The removable fairing over an aircraft's wing is held by four M4 screws from above, and each screw needs an anchor on an upright plywood frame. Taking the corner between the frame's face and the fairing's underside as datum, the screw's axis is 15 mm out from the frame; the wood reaches about 50 mm down. The frame may not be drilled, and the nut can't be reached once the fairing is on. Air lifts each corner with about 60 N, and the fairing comes off at every service of the fuel pump. With four on each aircraft, 48 are needed a year.

A small angle answers this: one leg glued to the frame, the other lying under the fairing. It is laser-cut from 2.28 mm 5052-H32, which takes the tight bend without cracking, and folded once.

The glued leg is 30 mm long and 16 wide. That leaves roughly 400 mm² of flat glue face below the bend, and its length works against the peel from a screw that pulls 15 mm out.

The upper leg is 24 mm long with a 6 mm hole on the screw's axis for an M4 rivet nut. The thread is then captive and steel, and stands repeated removal. Beyond the hole 6 mm of metal remains. At 60 N the bend sees 60 × 15 = 900 N·mm over 13.9 mm³, or 65 MPa, about a third of yield.

CAD program (build123d, mm):

```python
"""Fairing tab. The origin is the corner between the frame's face and the fairing's underside; x points up, y out from the frame."""

import math
from build123d import *

BOND = 0.2  # glue line
SHEET_LIGHT = 0.76
SHEET = 2.28
PLATE_THIN = 4.76
PLATE = 6.35
PLY_THICK = 12
SQUARE, SQUARE_WALL = 19.05, 1.5  # 3/4 inch square tube
CLEAR = {3: 3.4, 4: 4.5, 5: 5.5, 6: 6.6, 8: 9, 10: 11, 12: 13}
RIVET_HOLE = 6
POP_HOLE, FITTED = 4.9, 8  # for a 4.8 blind rivet; reamed for the shoulder of an ISO 7379 screw
LOW = (Align.CENTER, Align.CENTER, Align.MIN)
BELLY = 475
HULL_WALL = 2.2
TURRET_Y = 1190
FAIRING_TAB_REACH = 15
WING_Y, WING_Z, INCIDENCE = 1570, 690, 3
WING = Location((0, WING_Y, WING_Z), (-INCIDENCE, 0, 0))
BREAK_X = 810
SURFACE_NOSE = 12
TAIL_FOIL = (0, 140, 0, 56, 430, 0)
CENTRE_SPAR, JOINER, OUTER_SPAR = (76.2, 3.5), (60.325, 3), (53.975, 1.2)  # diameter, wall
JOINER_X, OUTER_SPAR_FROM, SPAR_BUSH_LENGTH, LOCK_X = (460, 1905), 1750, 40, 480
COLLAR = (120, 88, 20)
COLLAR_THICK = 19.05
COLLAR_PIN = (10, 24)
LAMP_HOLE_X, LAMP_HOLE = 2440, 12  # the tip lamp's lead leaves the aileron's bay here, inside the spar
HINGE_INSET = 20
HINGE_PLAY = 0.3
TORQUE_TUBE = (11.112, 1.5)
TORQUE_TUBE_V = 31
HINGE_TEE, HINGE_SCREW_PITCH = (31.75, PLATE_THIN), 19  # each hinge bracket is a slice of 1 1/4 inch tee
HINGE_BUSH = (5.5, 6, 9.5, 0.75)
HORN_HUB = 19.05
HORN_PIN = (3, 16)
HORN_PINS_V = (18, 42)
FLAP_LENGTH, FLAP_INNER_HINGE, SURFACE_GAP = 1062, 185, 4
ELEVATOR_LENGTH, RUDDER_LENGTH = 1316, 330
ROD_END_WIDTH = 7
ROD_END_REACH = 24
HORN_FACE = ROD_END_WIDTH / 2 + HINGE_PLAY  # from a hinge to the rib beside it
REAR_SPAR_V = -ROD_END_REACH - SQUARE / 2
BOOM_X, BOOM_Z = 690, 103  # z in the wing's frame
BOOM_SOCKET = (69.85, 1.3)
BOOM_TUBE = (66.675, 1.2)
BOOM_STUB_Y, BOOM_TUBE_Y, TAIL_SOCKET_Y = (190, 1335), (1135, 1885), (1735, 2555)
BOOM_BOLTS_Y, BOOM_JOINT_Y, BOOM_LOOM_Y = (220, 465), (1175, 1295), 290
BOOM_RING = (44, 20)
LOOM_HOLE = 20
TAIL_Y, FIN_FOOT, FIN_HEAD, TAIL_Z = 3690, 730, 1064, 1185
TAIL_SPAR = (25.4, 1.5)
POD_SEAT = 39
TAIL_LOOM_Y = 215
PLUG_LENGTH = 30
SLEEVE_HOLE = 12.8
BOOM_SLEEVE_HOLE = 19.447
SPIGOT_HOLE = 22.225
FIREWALL_Y = 2255
LONGERON_X = 125
LOWER_LONGERON_Z, UPPER_LONGERON_Z = BELLY + HULL_WALL + BOND + SQUARE / 2, 625
TRAY_Z = UPPER_LONGERON_Z + SQUARE / 2
SIDE_PLATE_X = LONGERON_X + SQUARE / 2
ROOT_RIB_X = SIDE_PLATE_X + SHEET + BOND + PLATE / 2
POPS_Y = {"nose": (434, 472, 510, 548), "front": (581, 735, 888), "mid": (921, 1120, 1308), "tank": (1342, 1500, 1690, 1774, 1934, 1985, 2127), "angle": (2226, 2240)}  # blind rivets in all four longerons
TANK_Y = (1332, 2137)
TANK_Z = (481.9, 631.5)
TANK_HUMP = (1548, 780)
TANK_STRAP_Y = (1640, 2080)
FILLER_Y = 1475
FILLER_D = 40
FILLER_PCD = 58
SENDER_AT = (-45, 1385)
TRAY_DAMPER = (15, 15)  # four of them keep the engine's vibration from the inertial sensor
TRAYS = {"avionics": (572, 897, TRAY_Z + TRAY_DAMPER[1]), "radio": (912, 1317, TRAY_Z), "payload": (572, 897, LOWER_LONGERON_Z + SQUARE / 2), "pump": (2152, 2250, LOWER_LONGERON_Z + SQUARE / 2)}  # from, to, underside
TRAY_SCREW_INSET = 22
TRAY_SCREWS_Y = {name: (start + TRAY_SCREW_INSET, 2202 if name == "pump" else end - TRAY_SCREW_INSET) for name, (start, end, _) in TRAYS.items()}
DAMPER_PITCH = 170
MAIN_Y = 1854
MAIN_TYRE = (220, 66)
NOSE_TYRE = (160, 48)
BRAKE = (100, 18, 22)
BOW_THICK = 19.05
BOW_X = 524
BOW_BOLT_PITCH, BOW_PAD = 118, (20, 136)  # the bolts pass ahead of and behind the bow, which is clamped and not drilled
SADDLE_BASE = 14
SADDLE_PLAY = 1
STEER_Y, LEG_TOP, LEG_THICK, LEG_RADIUS, LEG_RAKE = 372, 460, 9.53, 102, 34
LEG_BEND_Y = 332
LEG_FOOT = 90
FORK_THICK = PLATE
FORK_INSIDE = 72
FORK_WEB = 62
FORK_AXLE = 22
SPINDLE_FOOT = (72, 12)
FOOT_SCREWS = (24, 14)
AXLE_SEAT = 15


def polar(radius, angle):
    return radius * math.cos(math.radians(angle)), radius * math.sin(math.radians(angle))


def tan(angle):
    return math.tan(math.radians(angle))


def bore(at, along, d, depth, mode=Mode.SUBTRACT):
    """A cylinder in the open part, from a point along a direction."""
    with Locations(Plane(at, z_dir=along).location):
        Cylinder(d / 2, depth, align=LOW, mode=mode)


FLAP_U, AILERON_U = SURFACE_GAP + FLAP_LENGTH / 2, 2 * SURFACE_GAP + 1.5 * FLAP_LENGTH
FLAP_HINGES = (-FLAP_LENGTH / 2 + HINGE_INSET, -FLAP_INNER_HINGE, FLAP_INNER_HINGE, FLAP_LENGTH / 2 - HINGE_INSET)
ELEVATOR_HINGES = (-ELEVATOR_LENGTH / 2 + HINGE_INSET, 0, ELEVATOR_LENGTH / 2 - HINGE_INSET)
RUDDER_HINGES = (-RUDDER_LENGTH / 2 + HINGE_INSET, RUDDER_LENGTH / 2 - HINGE_INSET)


def top_hole(size, z, d):
    """A hole through the +y wall of a round tube."""
    return (0, size[0] / 2, z), (0, -1, 0), d, size[1] + 5


def cross_hole(width, z, d, way=(0, 1, 0)):
    """A hole through both walls of a tube."""
    return tuple(Vector(0, 0, z) - Vector(way) * (width / 2 + 1)), way, d, width + 2


def hinge_seat(station):
    """Where a hinge's bracket stands: the flange of its bush leaves the rib beside it some play."""
    return station - math.copysign(HORN_FACE - HINGE_PLAY - HINGE_BUSH[3] - HINGE_TEE[1] / 2, station)


def hinge_screws(hinges):
    return [hinge_seat(station) + s * HINGE_SCREW_PITCH / 2 for station in hinges for s in (-1, 1)]


def bracket_holes(middle, hinges):
    """Two rivet nuts in a spar's rear wall take each hinge bracket, so that it is changed from behind."""
    return [((0, SQUARE / 2, middle + u), (0, -1, 0), RIVET_HOLE, SQUARE_WALL + 1) for u in hinge_screws(hinges)]


HOLES = {}  # the holes of each piece: point, direction, diameter, depth
BOOM_CHEEK = (BOOM_SOCKET[0] + PLATE_THIN) / 2
KEYED_RIBS = (("Root rib", ROOT_RIB_X, PLATE), ("Boom rib", BOOM_X - BOOM_CHEEK, PLATE_THIN), ("Boom rib", BOOM_X + BOOM_CHEEK, PLATE_THIN))
COLLARS_X = [x - (thick + COLLAR_THICK) / 2 for _, x, thick in KEYED_RIBS]
HOLES["centre spar"] = [top_hole(CENTRE_SPAR, BREAK_X + s * LOCK_X, CLEAR[6]) for s in (1, -1)]
HOLES["centre spar"] += [((way * CENTRE_SPAR[0] / 2, 0, BREAK_X + s * x), (-way, 0, 0), COLLAR_PIN[0], CENTRE_SPAR[1] + 2) for x in COLLARS_X for s in (1, -1) for way in (1, -1)]
HOLES["collar"] = [((0, way * COLLAR[0] / 2, 0), (0, -way, 0), COLLAR_PIN[0], (COLLAR[0] - CENTRE_SPAR[0]) / 2 + 2) for way in (1, -1)]
HOLES["joiner"] = [top_hole(JOINER, LOCK_X - JOINER_X[0], CLEAR[6])]
HOLES["spar bush"] = [((0, CENTRE_SPAR[0] / 2, SPAR_BUSH_LENGTH / 2), (0, -1, 0), CLEAR[6], 14)]
REAR_SPAR_U = (7, 2149)
HOLES["rear spar"] = [hole for middle in (FLAP_U, AILERON_U) for hole in bracket_holes(middle - REAR_SPAR_U[0], FLAP_HINGES)]
HOLES["outer spar"] = [((OUTER_SPAR[0] / 2, 0, LAMP_HOLE_X - OUTER_SPAR_FROM), (-1, 0, 0), LAMP_HOLE, OUTER_SPAR[1] + 2)]
LOCK_RING = (38, JOINER[0] - 2 * JOINER[1] - BOND, 2 * (LOCK_X - JOINER_X[0]))  # in the joiner's end; it gives the lock screw its thread
HOLES["lock ring"] = [((0, LOCK_RING[1] / 2, LOCK_RING[2] / 2), (0, -1, 0), 6, 9)]
TORQUE_TUBE_HOLE = round(TORQUE_TUBE[0] + BOND, 1)
DAM_V = REAR_SPAR_V + SQUARE / 2  # the rear spar's rear face
BRACKET_V = DAM_V + SHEET_LIGHT  # the hinge brackets stand on the dam
HOLES["hinge bracket"] = [((HINGE_TEE[1] / 2, 0, 0), (-1, 0, 0), HINGE_BUSH[0], HINGE_TEE[1])] + [((s * HINGE_SCREW_PITCH / 2, BRACKET_V, 0), (0, 1, 0), CLEAR[4], HINGE_TEE[1]) for s in (1, -1)]
CROSS_PINS_U = (-HORN_HUB / 4, HORN_HUB / 4)
HOLES["horn hub"] = [((u, TORQUE_TUBE_V, SURFACE_NOSE - 3), (0, 0, -1), HORN_PIN[0], 2 * SURFACE_NOSE - 6) for u in CROSS_PINS_U]
HOLES["horn hub"] += [((HORN_HUB / 2, v, 0), (-1, 0, 0), d, HORN_HUB) for v, d in ((TORQUE_TUBE_V, TORQUE_TUBE_HOLE), *[(v, HORN_PIN[0]) for v in HORN_PINS_V])]


def hub_u(horn_at):
    """The middle of the hub, which lies against its horn on the side away from the hinge."""
    return horn_at - math.copysign(HORN_FACE + PLATE_THIN + HORN_HUB / 2, horn_at)


def torque_tube_length(surface_length):
    return surface_length - 2 * (HINGE_INSET + HORN_FACE)


for KIND, LENGTH, HORN_AT in (("flap", FLAP_LENGTH, FLAP_HINGES[1]), ("elevator", ELEVATOR_LENGTH, ELEVATOR_HINGES[0]), ("rudder", RUDDER_LENGTH, RUDDER_HINGES[0])):
    HOLES[f"{KIND} torque tube"] = [cross_hole(TORQUE_TUBE[0], torque_tube_length(LENGTH) / 2 + hub_u(HORN_AT) + u, HORN_PIN[0], (1, 0, 0)) for u in CROSS_PINS_U]


def boom_height(y):
    """Height of the boom's axis at a station of the aircraft."""
    return WING_Z + BOOM_Z / math.cos(math.radians(INCIDENCE)) - (y - WING_Y) * tan(INCIDENCE)


BOOM = WING * Location(Plane((0, 0, BOOM_Z), x_dir=(-1, 0, 0), z_dir=(0, 1, 0)))  # z runs aft along a boom, y is up
FIN_SPARS_Y = (TAIL_Y + TAIL_FOIL[1], TAIL_Y + TAIL_FOIL[4] + REAR_SPAR_V)
FIN_SPAR_ENDS = [(boom_height(y) + POD_SEAT, TAIL_Z - depth / 2) for y, depth in zip(FIN_SPARS_Y, (TAIL_SPAR[0], SQUARE))]
FIN_MIDDLE, TAIL_SPAR_HALF = (FIN_FOOT + FIN_HEAD) / 2, BOOM_X + PLUG_LENGTH / 2


def plumb_hole(y, d, start, depth):
    """An upright hole through the tail socket at a station of the aircraft, starting this far above its axis."""
    place = Pos(0, 0, -TAIL_SOCKET_Y[0]) * BOOM.inverse() * Pos(0, y, boom_height(y) + start)
    return tuple(place.position), tuple(-place.z_axis.direction), d, depth


HOLES["boom stub"] = [cross_hole(BOOM_SOCKET[0], y - BOOM_STUB_Y[0], BOOM_SLEEVE_HOLE if y in BOOM_BOLTS_Y else FITTED, (1, 0, 0)) for y in BOOM_BOLTS_Y + BOOM_JOINT_Y]
HOLES["boom stub"] += [((0, -BOOM_SOCKET[0] / 2, BOOM_LOOM_Y - BOOM_STUB_Y[0]), (0, 1, 0), LOOM_HOLE, 8)]
HOLES["boom tube"] = [cross_hole(BOOM_TUBE[0], y - BOOM_TUBE_Y[0], FITTED, (1, 0, 0)) for y in BOOM_JOINT_Y]
HOLES["tail socket"] = [plumb_hole(y, d, 36, 72) for y, d in zip(FIN_SPARS_Y, (SPIGOT_HOLE, SLEEVE_HOLE))] + [plumb_hole(TAIL_Y + TAIL_LOOM_Y, LOOM_HOLE, 36, 10)]
HOLES["fin rear spar"] = bracket_holes(FIN_MIDDLE - FIN_SPAR_ENDS[1][0], RUDDER_HINGES)
HOLES["tailplane spar"] = [cross_hole(TAIL_SPAR[0], TAIL_SPAR_HALF + s * BOOM_X, CLEAR[6], (1, 0, 0)) for s in (1, -1)]
HOLES["tailplane rear spar"] = [cross_hole(SQUARE, TAIL_SPAR_HALF + s * BOOM_X, CLEAR[6], (1, 0, 0)) for s in (1, -1)] + bracket_holes(TAIL_SPAR_HALF, ELEVATOR_HINGES)
HOLES["plug"] = [((0, 0, PLUG_LENGTH), (0, 0, -1), 6, PLUG_LENGTH)]
POST_PLUG_D, SPAR_PLUG_SIDE = 22, 15.7  # cut 0.35 to 0.4 under the bores of the drawn tubes
HOLES["round end plug"], HOLES["square end plug"] = ([cross_hole(width, PLUG_LENGTH / 2, CLEAR[6], (1, 0, 0))] for width in (POST_PLUG_D, SPAR_PLUG_SIDE))
BOOM_INSIDE = BOOM_TUBE[0] - 2 * BOOM_TUBE[1] - BOND
HOLES["boom ring"] = [cross_hole(BOOM_INSIDE, BOOM_RING[1] / 2, FITTED, (1, 0, 0))]
LONGERON_Y = (POPS_Y["nose"][0] - 10, FIREWALL_Y + PLY_THICK - 0.5)
BOW_BOLTS_Y = (MAIN_Y - BOW_BOLT_PITCH / 2, MAIN_Y + BOW_BOLT_PITCH / 2)
BOW_SCREWS_Y = (MAIN_Y - 42, MAIN_Y, MAIN_Y + 42)  # through the side plate and the longeron into the bow insert
DAMPERS_Y = (TURRET_Y - DAMPER_PITCH / 2, TURRET_Y + DAMPER_PITCH / 2)
RIVETS_Y = {"upper": TRAY_SCREWS_Y["avionics"] + TRAY_SCREWS_Y["radio"] + TANK_STRAP_Y, "lower": TRAY_SCREWS_Y["payload"] + TRAY_SCREWS_Y["pump"] + DAMPERS_Y}
HOLES["upper longeron"], HOLES["lower longeron"] = ([((0, SQUARE / 2, y - LONGERON_Y[0]), (0, -1, 0), RIVET_HOLE, SQUARE_WALL + 1) for y in RIVETS_Y[level]] for level in ("upper", "lower"))
for LEVEL in ("upper longeron", "lower longeron"):  # drilled through both walls, so that one longeron serves either side
    HOLES[LEVEL] += [cross_hole(SQUARE, y - LONGERON_Y[0], POP_HOLE, (1, 0, 0)) for row in POPS_Y.values() for y in row]
HOLES["lower longeron"] += [((0, -SQUARE / 2, y - LONGERON_Y[0]), (0, 1, 0), CLEAR[8], SQUARE_WALL + 1) for y in BOW_BOLTS_Y]
HOLES["lower longeron"] += [cross_hole(SQUARE, y - LONGERON_Y[0], CLEAR[5], (1, 0, 0)) for y in BOW_SCREWS_Y]
BOW_INSERT = BOW_PAD[1] + 12
HOLES["bow insert"] = [((0, -SPAR_PLUG_SIDE / 2, BOW_INSERT / 2 + y - MAIN_Y), (0, 1, 0), 8, SPAR_PLUG_SIDE) for y in BOW_BOLTS_Y]
HOLES["bow insert"] += [((-SPAR_PLUG_SIDE / 2, 0, BOW_INSERT / 2 + y - MAIN_Y), (1, 0, 0), 5, SPAR_PLUG_SIDE) for y in BOW_SCREWS_Y]


def angle_bracket(thick, foot, leg, width, angle=90):
    """In the open part: the foot lies on the xz plane along -x from the outer corner at the origin; the leg turns from +x toward +y by the angle."""
    radius = 2 * thick
    back = radius * tan(angle / 2)
    centre, way = Vector(-back, radius), Vector(*polar(1, angle))

    def arc(r):
        return [centre + Vector(*polar(r, a - 90)) for a in (0, angle / 2, angle)]

    outer, inner = arc(radius), arc(radius - thick)
    with BuildSketch() as section:
        with BuildLine():
            ThreePointArc(*outer)
            Polyline(outer[2], way * leg, inner[2] + way * (leg - back), inner[2])
            ThreePointArc(*inner)
            Polyline(inner[0], (-foot, thick), (-foot, 0), outer[0])
        make_face()
    extrude(section.sketch_local, amount=width / 2, both=True)


LID_TAB = (30, 24, 16)  # foot, leg, width
HOLES["fairing tab"] = [((0, FAIRING_TAB_REACH, 0), (-1, 0, 0), RIVET_HOLE, SHEET)]


def filler_screws():
    return [polar(FILLER_PCD / 2, a) for a in range(45, 360, 90)]


OUTLET_Z, OUTLET_D = TANK_Z[0] + 38, 16
HOLES["tank"] = [((0, FILLER_Y, TANK_HUMP[1] + 1), (0, 0, -1), FILLER_D, 7), ((0, TANK_Y[1] + 1, OUTLET_Z), (0, -1, 0), OUTLET_D, 7)]
HOLES["tank"] += [((x, FILLER_Y + y, TANK_HUMP[1] + 1), (0, 0, -1), RIVET_HOLE, 7) for x, y in filler_screws()] + [((*SENDER_AT, TANK_HUMP[1] + 1), (0, 0, -1), OUTLET_D, 7)]
MAIN_Z, NOSE_Z = MAIN_TYRE[0] / 2, NOSE_TYRE[0] / 2
HOLES["bow"] = [((BOW_X, y, MAIN_Z), (-1, 0, 0), d, BOW_THICK) for y, d in ((0, AXLE_SEAT), (BRAKE[2], CLEAR[5]), (-BRAKE[2], CLEAR[5]))]  # the left half's
SADDLE_HIGH = SADDLE_BASE + BOW_THICK - SADDLE_PLAY  # its legs stop short of the pad, so the bolts squeeze the bow
HOLES["saddle"] = [((0, y - MAIN_Y, 0), (0, 0, 1), CLEAR[8], SADDLE_HIGH) for y in BOW_BOLTS_Y]
FORK_HALF = FORK_INSIDE / 2 + FORK_THICK
LEG_DOWN = Vector(0, *polar(1, LEG_RAKE - 90))  # along the lower leg
LEG_AFT = Vector(0, *polar(1, LEG_RAKE))  # square to it
LEG_CENTRE = Vector(0, LEG_BEND_Y, LEG_TOP - LEG_THICK - LEG_RADIUS)
LEG_KNEE = LEG_CENTRE - LEG_AFT * (LEG_RADIUS + LEG_THICK / 2)
AXLE_OFFSET = FORK_AXLE - FORK_THICK - LEG_THICK / 2
LEG_TO_AXLE = (NOSE_Z - LEG_KNEE.Z - LEG_AFT.Z * AXLE_OFFSET) / LEG_DOWN.Z
NOSE_AXLE_AT = LEG_KNEE + LEG_DOWN * LEG_TO_AXLE + LEG_AFT * AXLE_OFFSET
FORK = Location(Plane(NOSE_AXLE_AT - LEG_AFT * FORK_AXLE, x_dir=(1, 0, 0), z_dir=LEG_AFT))  # origin on the web's outer face, y down the leg
FORK_SCREWS = [(x, -LEG_FOOT - y) for x in (13, -13) for y in (14, FORK_WEB - 14)]
LEG_SCREWS = [(a * FOOT_SCREWS[0], b * FOOT_SCREWS[1]) for a in (1, -1) for b in (1, -1)]
HOLES["leg"] = [((x, STEER_Y + y, LEG_TOP), (0, 0, -1), CLEAR[8], LEG_THICK) for x, y in LEG_SCREWS] + [(tuple((FORK * Pos(x, y, FORK_THICK)).position), tuple(LEG_AFT), CLEAR[6], LEG_THICK) for x, y in FORK_SCREWS]
HOLES["fork"] = [((-FORK_HALF, 0, FORK_AXLE), (1, 0, 0), 10.1, 2 * FORK_HALF)] + [((x, y, 0), (0, 0, 1), CLEAR[6], FORK_THICK) for x, y in FORK_SCREWS]
HOLES["spindle"] = [((x, y, LEG_TOP), (0, 0, 1), 8, SPINDLE_FOOT[1]) for x, y in LEG_SCREWS]

with BuildPart() as tab:
    angle_bracket(SHEET, *LID_TAB)
    bore(*HOLES["fairing tab"][0])

result = tab.part
```
